- Purpose: takes the thrust of a hydraulic ram and passes it to two levers that raise a treatment table.
- Levers: box tubes 30 mm wide and 50 mm deep, side by side, inner faces 180 mm apart. The beam spans this gap, its centreline 163 mm from the levers' pivot axis, measured along them.
- Ram: its pin lies 130 mm from the same axis, in a 40 mm wide clevis on the middle of the beam. The rod's end is 22 mm across and reaches 11 mm past the pin.
- Thrust: at most 10 kN, nearly level. It is 12 degrees off square to the levers at the bottom of the stroke and 36 at the top.
- Two tie bars run just inside the levers, pinned 205 mm from the axis. Their top edges are 6 mm above the pin line. They stay level while the levers lean from 16 degrees one way to 35 the other.
- 300 a year.

The thrust bends the beam and, acting 33 mm off its centreline, also twists it. A closed tube handles both. I use 50 x 30 x 3 in S355, with the 50 mm side square to the levers.

If the ends were free to turn, the clevis legs would cause 5 kN x 72.5 mm = 363 Nm, or about 70 MPa, with the thrust square to the levers. At the top of the stroke, 36 degrees off square, 10 kN would cause 294 Nm that way and 212 Nm across the 30 mm side, together up to about 110 MPa. That is still under a third of the steel's 355 MPa. The twist is 10 kN x 33 mm = 330 Nm, half to each side, which adds about 22 MPa of shear.

The 30 mm side is set by the neighbours. Toward the pivot it leaves 18 mm from the ram's pin to the beam's face, enough for the rod's end to swing. Away from it, the beam's rounded corner passes about 4 mm over the tie bars when the levers lean furthest.

It is a plain 180 mm length with two square saw cuts and no holes. The ends are welded to the levers, and the clevis to its face.

The model, in CadQuery:

```python
"""Ram beam.

The origin is the beam's middle, 163 mm from the levers' pivot axis.
x runs along the beam, y along the 50 mm side, z along the levers toward the pivot.
ARM_TUBE and ARM_Y are the section and place of the arms that the levers are
welded to; the levers' inner faces are flush with theirs.
"""

import cadquery as cq

RAM_TUBE = (50, 30, 3, 5)
ARM_TUBE = (30, 60, 3, 5)
ARM_Y = 105
ARM_IN = ARM_Y - ARM_TUBE[0] / 2
section = RAM_TUBE
start = -ARM_IN
end = ARM_IN

w, h, wall, r = section
bore = (
    cq.Workplane("YZ", origin=(start, 0, 0))
    .rect(w - 2 * wall, h - 2 * wall)
    .extrude(end - start)
    .edges("|X")
    .fillet(r - wall)
)
result = (
    cq.Workplane("YZ", origin=(start, 0, 0))
    .rect(w, h)
    .extrude(end - start)
    .edges("|X")
    .fillet(r)
    .cut(bore)
)
```
